A finger lever on a wearable seat's control bar pulls a wire that unlocks one knee. It turns on a 4 mm pin in a housing slot 7.6 mm wide. With the pin's axis as datum, the bar's axis runs 16 mm above it and the wire leaves to the right, level, 16 mm below. The 1.25 mm wire ends in a barrel nipple, 4 mm in diameter and 7 mm long, which must go in without tools and not fall out in use. In 35 degrees of turn the lever must draw about 10 mm of wire against 22 N, with no more than 20 N from a finger that squeezes toward the bar. It must survive 100 N at its tip. 200 are made a year, for indoor use.

Pull and angle fix the arm. The nipple sits 4 mm right of the pin and 16 mm below it, and swings to about 6 mm left, so it draws 9.9 mm almost in a straight line. The finger presses some 30 mm from the pin: 22 x 16.5 / 30 = 12 N.

I print it in PA12, because the slots that hold the nipple cross inside the part. The nipple enters from one side with its wire pointing down through a 1.8 mm slot. Turned to the right, the wire lies in a slit in the middle of the thickness, and the lands beside it keep the nipple in. The slit fans out so that the wire isn't bent as the lever turns.

The lever is 7 mm thick, which leaves 0.3 mm a side in the housing. The blade deepens from 5 mm at the tip to about 8 mm at its root. There 100 N at 25 mm gives about 32 MPa, against some 45 MPa for the material.

CAD program (FreeCAD, mm):

```python
"""Trigger."""

import FreeCAD as App
import Part
from FreeCAD import Vector
from math import cos, radians, sin, tan

TRIGGER_T = 7
TRIGGER_SWING = 35
TRIGGER_NIPPLE = (4, -16)
TRIGGER_HUB = 6
TRIGGER = [(-4, 4), (-27, -27, 1.5), (-23, -30, 1.5), (-5.5, -12, 4), (-1, -20.5, 3), (9, -20.5, 3), (TRIGGER_HUB, 0)]
TRIGGER_PIN = 4
BARREL_D = 4


def outline(*corners):
    """A face through corners (x, y) or (x, y, radius)."""
    points = [Vector(c[0], c[1], 0) for c in corners]
    ends = []
    arcs = []
    for i, c in enumerate(corners):
        p = points[i]
        if len(c) > 2:
            r = c[2]
            u = (points[i - 1] - p).normalize()
            v = (points[(i + 1) % len(points)] - p).normalize()
            half = u.getAngle(v) / 2
            start = p + u * (r / tan(half))
            end = p + v * (r / tan(half))
            middle = p + (u + v).normalize() * (r / sin(half) - r)
            ends.append((start, end))
            arcs.append(Part.Arc(start, middle, end).toShape())
        else:
            ends.append((p, p))
            arcs.append(None)
    edges = []
    for i, arc in enumerate(arcs):
        if arc:
            edges.append(arc)
        edges.append(Part.LineSegment(ends[i][1], ends[(i + 1) % len(ends)][0]).toShape())
    return Part.Face(Part.Wire(edges))


def polar(r, angle):
    return r * cos(radians(angle)), r * sin(radians(angle))


def make_trigger():
    x, y = TRIGGER_NIPPLE
    bottom = Vector(0, 0, -TRIGGER_T / 2)
    part = outline(*TRIGGER).translated(bottom).extrude(Vector(0, 0, TRIGGER_T))
    part = part.fuse(Part.makeCylinder(TRIGGER_HUB, TRIGGER_T, bottom)).removeSplitter()
    part = part.cut(Part.makeCylinder(TRIGGER_PIN / 2 + 0.15, TRIGGER_T + 2, Vector(0, 0, -TRIGGER_T / 2 - 1)))
    part = part.cut(Part.makeCylinder(BARREL_D / 2 + 0.1, TRIGGER_T + 2, Vector(x, y, -TRIGGER_T / 2 - 1)))
    # the wire swings in this slit about its barrel nipple, which goes in from the side, with the wire in the slot
    slit = outline((-0.9, 0), (-0.9, -9), (9, -9), polar(10, TRIGGER_SWING + 5), (-0.5, 1))
    part = part.cut(slit.translated(Vector(x, y, -0.9)).extrude(Vector(0, 0, 1.8)))
    part = part.cut(Part.makeBox(1.8, 9, TRIGGER_T, Vector(x - 0.9, y - 9, 0)))
    return part.removeSplitter()


result = make_trigger()
Part.show(result)
```
